Please design the cross-piece that hangs a vertical ball screw between two steel side plates. Datum: screw axis, with z = 0 on the side plates' seats. The plates are 12 thick with 300 between them (y = ±150 to ±162). Each has two M6 threads at x = ±40 and a 6 mm dowel at x = 0 that stands 10 mm up. Their spacing varies a little after welding.

On top goes a flanged bearing unit: Ø44 pilot, 20 long, four M5 clearance holes on a 55 circle. Round it stands the motor's carrier, with four M6 threads on a 90 circle, open downwards. The holes of both circles lie at 45° to x. Two end buffers with M10 studs hang below at y = ±52.

Thrust is 1.5 kN standing, 5.4 kN at peak. A column slides past at x = -60; stay 5 mm clear. Quantity: 100 a year.

This is a beam across 312 mm with its load in the middle, and almost every face locates something. It is therefore milled from 6061-T6 flat bar: 106 x 324 x 20 mm, anodised. Its rear edge lies at x = -53, 7 mm from the column.

The weakest section runs through the bearing's bore, where 62 mm of width remains. At peak it carries 5400 × 312 / 4 = 421 Nm, or 102 MPa; standing, 28 MPa. The bore is finished with a boring head to Ø44.04, because it sets the screw's position.

Two round dowel holes would bind when the side plates stand slightly apart. So one dowel has a reamed hole at y = -156, and the other a slot along y, open at the end and cut 11 mm deep from below. The first places the bridge and the second only squares it. The slot alone is not enough, though: Ø6.6 holes for the two M6 screws at that end would let the plates stray by only 0.3 mm, where a welded frame can stray by 1 mm. These two holes are therefore Ø8.5, which the M10 threads' drill makes too, with washers under the screws' heads. That gives 1.25 mm, of which 0.25 mm is left for the places of the plates' threads, and 1.75 mm of metal stays between hole and end. The bearing's M5 and the buffers' M10 threads go right through.

The model, in CadQuery:

```python
"""Bridge. Carries the ball screw's fixed bearing and the servo."""

import cadquery as cq

SLIP = 0.04
PRESS = 0.02
LEAD_IN = 0.6
CLEAR = {2.5: 2.9, 3: 3.4, 4: 4.5, 5: 5.5, 6: 6.6, 8: 9, 10: 11, 12: 13.5}
PLATE = 20  # the bridge's thickness
MAST_W = 300
CHEEK_T = 12
PIN = (6, 20)
BRIDGE_L = 106
DOWEL_FLOAT = 3
FLOAT_CLEAR = 8.5  # for the M6 screws at the slot's end, under washers, as the side plates' spacing strays by 1
SERVO_PCD = 90
SUPPORT_D = 44
SUPPORT_PCD = 55
UPPER_BUFFER = (50, 10, 52)


def corners(length, width):
    return [(u * length / 2, v * width / 2) for u, v in ((1, 1), (-1, 1), (-1, -1), (1, -1))]


CHEEK_Y = (MAST_W + CHEEK_T) / 2
BRIDGE_SCREWS = corners(BRIDGE_L - 26, 2 * CHEEK_Y)


def bridge_slot():
    """One dowel places the bridge; the other only squares it, in this slot, which leaves it free along y."""
    width = PIN[0] + PRESS
    length = 2 * (CHEEK_T / 2 + DOWEL_FLOAT) + width
    return (
        cq.Workplane("XY")
        .center(0, CHEEK_Y + CHEEK_T / 2)
        .slot2D(length, width, 90)
        .extrude(PIN[1] / 2 + 1)
    )


_, stud, buffer_y = UPPER_BUFFER

bridge = (
    cq.Workplane("XY")
    .rect(BRIDGE_L, MAST_W + 2 * CHEEK_T)
    .extrude(PLATE)
    .edges("|Z")
    .fillet(3)
    .faces(">Z")
    .workplane(origin=(0, 0, PLATE))
    .hole(SUPPORT_D + SLIP)
    .faces(">Z")
    .edges()
    .chamfer(LEAD_IN)
    .cut(bridge_slot())
)

bridge = (
    bridge.faces(">Z")
    .workplane(origin=(0, 0, PLATE))
    .pushPoints(BRIDGE_SCREWS[2:])
    .hole(CLEAR[6])
    .pushPoints(BRIDGE_SCREWS[:2])
    .hole(FLOAT_CLEAR)
    .polarArray(SERVO_PCD / 2, 45, 360, 4)
    .hole(CLEAR[6])
    .polarArray(SUPPORT_PCD / 2, 45, 360, 4)
    .hole(5)
    .pushPoints([(0, -CHEEK_Y)])
    .hole(PIN[0])
    .pushPoints([(0, -buffer_y), (0, buffer_y)])
    .hole(stud)
)

result = bridge
```
